Motor wires run down a slot in the flat side of a screwdriver's square case, and this part must cover them. Measured upward from the top edge of a connector housing on the same side, the slot is 6 mm wide and ends at 69 mm; below, it disappears under the housing. The case offers four M2 threads, at 5 and 66 mm height and 6.5 mm either side of the slot's middle. Its bore is round, so the wall is only 3.4 mm thick at the middle of each thread and 2.9 mm at the thread's side toward the slot, with the motor 0.2 mm behind it, and its flat is 26 mm wide. Nothing loads the cover but handling. Yearly need: 300, for dry indoor use.

A screw that goes through the wall would touch the motor, so thickness and screw length belong together. With a 2 mm plate, a stock M2 x 5 screw reaches 3 mm in. That is 0.1 mm more than the wall's thin side and leaves only about 0.1 mm to the motor, which a screw at its long limit of 5.24 mm uses up. So M2 x 4 screws must be fitted instead: they reach 2 mm, which stays inside the wall, and five pitches of thread are enough for a cover that only handling loads.

The plate is 71 mm long: it starts at the connector housing and covers the slot's end by 2 mm. At 19 mm wide it stays on the 26 mm flat and leaves 1.8 mm of metal outside the 2.4 mm screw holes. Corners have a 2 mm radius, so that they don't catch a sleeve.

It is laser-cut from 6061 sheet with its holes, tumbled to take off the burr, and anodised all over. Flat sheet needs no bend, because the wires lie inside the slot and not on top of the case.

The part in build123d (millimetres):

```python
"""Wire cover."""

import itertools
from build123d import *

CLEARANCE = {2: 2.4, 2.5: 2.9, 3: 3.4, 4: 4.5, 5: 5.5, 6: 6.6, 8: 9}
POD_SCREW_Y = 6.5
WIRE_COVER_W, WIRE_COVER_L, WIRE_COVER_T, WIRE_COVER_SCREWS = 19, 71, 2, (5, 66)


def pm(size, middle=0):
    return (middle - size, middle + size)


def grid(*axes):
    """Every point of the given x, y and z values."""
    return list(itertools.product(*(a if isinstance(a, (tuple, list)) else (a,) for a in axes)))


def side(x):
    """Sketch in y and z; it extrudes to the right."""
    return Plane.YZ.offset(x)


with BuildPart() as part:
    with BuildSketch(side(0)):
        RectangleRounded(WIRE_COVER_W, WIRE_COVER_L, 2, align=(Align.CENTER, Align.MIN))
        with Locations(*grid(pm(POD_SCREW_Y), WIRE_COVER_SCREWS)):
            Circle(CLEARANCE[2] / 2, mode=Mode.SUBTRACT)
    extrude(amount=WIRE_COVER_T)

result = part.part
```
